All the tools of a dispensing head sit on one plate on the vertical axis; 120 a year. Datum: x from the axis, y up, z forward from the guide blocks' faces.

Behind it:
- four guide blocks, 20 wide, at x ±31, y −20 and 40, each with M3 threads 3.2 deep at 15 x 16 mm
- nut block: M4 threads at x ±15, y 52

In front, with M4 threads of their own:
- lens clamps: x −35 and −9, y −118 and −61
- light: x −34 and −10, y −145
- laser bracket: x −62, y −165 and −139

In front, with through holes for M4:
- syringe pad, x 20 to 70, y −173 to −128: screws at x 25, y −163 and −138; 6 mm pins at x 50, y −165 and −145
- lead comb: x −62 and −48, y 54

The needle hangs at x 50, z 40 and may carry 50 N. It must stay square to the guides.

A flat plate of 6061, 144 x 245 x 10 mm, carries every tool's mounting face. The load barely bends it: 50 N at 40 mm is 2 N m, about 1 MPa in the full section. Screws and pins set the thickness.

The M3 holes are counterbored 4.8 mm deep from the front. An M3x8 then passes 5.2 mm of metal and enters the block by 2.8 mm, short of its 3.2 mm thread. The nut block's screws are sunk 4.5 mm.

Clamps, light and laser bracket have their own threads, so their screws come from behind, with heads sunk 4.5 mm clear of the guides. These tools go on at the bench. Pad and comb are screwed from the front into threads in the plate.

Two pins at x 44 touch the sides of the right-hand blocks, 60 mm apart, and square the plate to its guides. Two more, at x 50, locate the syringe pad, so it returns to its place after removal.

The part in build123d (millimetres):

```python
"""Tool plate."""

from build123d import *

Z_RAIL_X = 31
Z_BLOCKS = (-20, 40)
MINI_PITCH = (15, 16)
MINI_GRIP = 5.2
Z_NUT_SCREW = (15, 52)
TOOL_X = 50  # needle, from the tool plate's middle
PLATE = 10
PLATE_HALF = 72
PLATE_Y = (-175, 70)
CAMERA_X = -22
LIGHT_SCREWS = [(-12, -145), (12, -145)]
CLAMP_Y, CLAMP, CLAMP_SCREW = (-123, -66), 10, 13
PAD_SCREWS = [(25, -163), (25, -138)]
HOLDER_DOWELS, BLOCK_PINS = (-165, -145), Z_RAIL_X + 13
COMB_SCREWS = [(-62, 54), (-48, 54)]
LASER_X = (-90, -66)
BRACKET = 8
BRACKET_SCREWS = (-165, -139)
THREAD = {3: (0.5, 3.4, 6.5, 5.5, 2.5), 4: (0.7, 4.5, 8.5, 7, 3), 5: (0.8, 5.5, 9.5, 8.5, 4), 8: (1.25, 9, 14.5, 13, 6), 10: (1.5, 11, 17.5, 16, 8), 12: (1.75, 13.5, 20, 18, 10)}
DOWEL, PRESS, LEAD_IN = 6, 0.02, 0.5  # a dowel is pressed into one piece and locates the other
DOWEL_TIGHT = DOWEL - PRESS
RIGHT = (1, 0, 0)
REARWARD = (0, 1, 0)
UP = (0, 0, 1)
DOWN = (0, 0, -1)
CUT, FROM_START = Mode.SUBTRACT, (Align.CENTER, Align.CENTER, Align.MIN)


def toward(way, points):
    """Places at the points, with their z along the way."""
    return [Plane(p, z_dir=way).location for p in points]


def about(half, middle=0):
    return (middle - half, middle + half)


def boss(d, long, way, points, mode=Mode.ADD):
    with Locations(*toward(way, points)):
        Cylinder(d / 2, long, align=FROM_START, mode=mode)


def drill(d, deep, way, points):
    boss(d, deep, way, points, CUT)


def clearance(m, deep, way, points, sunk=0):
    """Clearance holes for a screw, counterbored if it is sunk."""
    drill(THREAD[m][1], deep, way, points)
    if sunk:
        drill(THREAD[m][2], sunk, way, points)


def seat(d, deep, way, points, lead_in=LEAD_IN):
    """A bored or reamed seat with its lead-in."""
    drill(d, deep, way, points)
    with Locations(*toward(way, points)):
        Cone(d / 2 + lead_in, d / 2, lead_in, align=FROM_START, mode=CUT)


def outline(*corners, r=0):
    with BuildSketch() as sketch:
        Polygon(*corners, align=None)
        if r:
            fillet(sketch.vertices(), r)
    return sketch.sketch


def window(u, v, r=0):
    return outline((u[0], v[0]), (u[1], v[0]), (u[1], v[1]), (u[0], v[1]), r=r)


def along(axis, span, sketch, mode=Mode.ADD):
    """Extrudes a sketch over a span of x (it is drawn in y, z), of y (in x, z) or of z (in x, y)."""
    plane, way = {"x": (Plane.YZ.offset(span[0]), RIGHT), "y": (Plane.XZ.offset(-span[0]), REARWARD), "z": (Plane.XY.offset(span[0]), UP)}[axis]
    extrude(plane * sketch, span[1] - span[0], dir=way, mode=mode)


def grid(xs, ys, z):
    return [(x, y, z) for x in xs for y in ys]


def centred(at, pitch):
    return [(at[0] + u, at[1] + v) for u in about(pitch[0] / 2) for v in about(pitch[1] / 2)]


def block_holes(x, y):
    """The four screws of a miniature block."""
    return centred((x, y), MINI_PITCH)


PLATE_BLOCK_SCREWS = [p for x in about(Z_RAIL_X) for y in Z_BLOCKS for p in block_holes(x, y)]
PLATE_NUT_SCREWS = [(x, Z_NUT_SCREW[1]) for x in about(Z_NUT_SCREW[0])]
PLATE_BACK_SCREWS = [(x, y + CLAMP / 2) for x in about(CLAMP_SCREW, CAMERA_X) for y in CLAMP_Y] + [(CAMERA_X + x, y) for x, y in LIGHT_SCREWS] + [(LASER_X[1] + BRACKET / 2, y) for y in BRACKET_SCREWS]

with BuildPart() as part:
    along("z", (0, PLATE), window(about(PLATE_HALF), PLATE_Y, 4))
    clearance(3, PLATE, DOWN, [(*p, PLATE) for p in PLATE_BLOCK_SCREWS], sunk=PLATE - MINI_GRIP)
    clearance(4, PLATE, DOWN, [(*p, PLATE) for p in PLATE_NUT_SCREWS], sunk=4.5)
    clearance(4, PLATE, UP, [(*p, 0) for p in PLATE_BACK_SCREWS], sunk=4.5)
    drill(4, PLATE, DOWN, [(*p, PLATE) for p in PAD_SCREWS + COMB_SCREWS])
    seat(DOWEL_TIGHT, PLATE, DOWN, grid([TOOL_X], HOLDER_DOWELS, PLATE) + grid([BLOCK_PINS], Z_BLOCKS, PLATE))  # the upper two pins lie against the blocks

result = part.part
```
